We need 300 a year of the turning half of a dust seal for a router spindle's nose. The ring spins with the shaft at up to 30,000 rpm and passes the bearing clamp force from the front bearing's inner ring to the shaft's nose flange.

Measure forward from the bearing's face. The shaft is 50.01 mm across up to 28 mm, where the 63 mm nose flange begins. The inner ring may be touched up to 57 mm across; cage and outer ring must stay free.

Round it stands a fixed cap, put on from the rear after the ring. Its bore is 66 mm up to 8.5 mm, 57.3 mm up to 13 mm, 66 mm up to 18.4 mm and 88.6 mm up to 25 mm. Sealing air enters between 13 and 18.4 mm. Most of it must leave forward, and nothing may rub. Fitters must be able to trim the balance from the front, past the nose flange.

Two gaps decide how the air divides, so the ring's diameters follow from the cap. A 57 mm hub leaves 0.15 mm at the inner land, or 27 mm². An 88 mm rim leaves 0.3 mm at the mouth, or 83 mm². Three quarters of the opening faces the dust.

The rim starts at 19 mm, 0.6 mm ahead of the cap's step. With the large diameter at the front, the cap still slides on from the rear. The 57 mm hub also meets the bearing's inner ring without touching the cage.

The ring is 28 mm long and fills the space between bearing and flange. Its 50.02 mm bore slides on the shaft with 0.01 mm of play.

Eight M4 threads, 5 mm deep, take grub screws for balancing. They lie on a 76 mm circle, outside the 63 mm flange, where a key can reach them.

The rim moves at 138 m/s. Even a free hoop would see only 7,850 × 138² = 150 MPa, well within 42CrMo4. The ring is turned, then ground on bore and faces.

CAD program (build123d, mm):

```python
"""Labyrinth ring."""

from math import cos, radians, sin
from typing import NamedTuple
from build123d import *

FRONT = (0, 1, 0)
PITCH = {2.5: 0.45, 3: 0.5, 4: 0.7, 5: 0.8, 6: 1, 8: 1.25, 10: 1.5}


class Holes(NamedTuple):
    """Like holes, drilled into a face that looks toward `out`."""
    name: str
    out: tuple
    mouths: list
    d: float
    depth: float
    thread: tuple = None  # diameter, pitch, depth
    seat: tuple = None  # counterbore: diameter, depth
    sink: float = None  # diameter of a 90 degree countersink
    fit: bool = False  # reamed


def tapped(name, out, mouths, d, depth):
    return Holes(name, out, mouths, round(d - PITCH[d], 1), depth + 3 * PITCH[d], (d, PITCH[d], depth))


def polar(r, *angles):
    return [(r * cos(radians(a)), r * sin(radians(a))) for a in angles]


def circle(r, count, start=0):
    return polar(r, *(start + k * 360 / count for k in range(count)))


def on(y, places):
    return [(x, y, z) for x, z in places]


FRONT_BEARING = (50, 72, 12)  # ISO 15 size 71910, fed with oil-air: dm x n is 1.83 million at 30,000 rpm
BEARING_FIT = 0.01
FRONT_SEAT = FRONT_BEARING[0] + BEARING_FIT
RING_L = 28
ABUTMENT_D = 57
RING_BORE = FRONT_SEAT + 0.01
RING_RIM = 88
RING_STEP = 19
RING_OUT = [(ABUTMENT_D, 0), (ABUTMENT_D, RING_STEP), (RING_RIM, RING_STEP), (RING_RIM, RING_L - 1), (RING_RIM - 2, RING_L)]
RING_HOLES = [tapped("balancing screws", FRONT, on(RING_L, circle(38, 8)), 4, 5)]  # grub screws here and in a nut at the shaft's rear end trim the running spindle to G2.5


def turn(outside, bore, mode=Mode.ADD):
    if not isinstance(bore, list):
        bore = [(bore, outside[0][1]), (bore, outside[-1][1])]
    with BuildSketch() as section:
        Polygon(*[(d / 2, y) for d, y in outside + bore[::-1]], align=None)
    revolve(section.sketch, Axis.Y, mode=mode)


def groove(*grooves):
    for g in grooves:
        turn([(g.root, g.y), (g.root, g.y + g.width)], g.mouth, Mode.SUBTRACT)


def drill(*groups):
    for h in groups:
        with Locations(*[Plane(mouth, z_dir=h.out) for mouth in h.mouths]):
            for d, *_, depth in filter(None, [(h.d, h.depth), h.thread, h.seat]):
                Cylinder(d / 2, depth, align=(Align.CENTER, Align.CENTER, Align.MAX), mode=Mode.SUBTRACT)
            if h.sink:
                Cone(0, h.sink / 2, h.sink / 2, align=(Align.CENTER, Align.CENTER, Align.MAX), mode=Mode.SUBTRACT)


outside = RING_OUT
bore = RING_BORE
grooves = ()
holes = RING_HOLES

with BuildPart() as piece:
    turn(outside, bore)
    groove(*grooves)
    drill(*holes)

result = piece.part
```
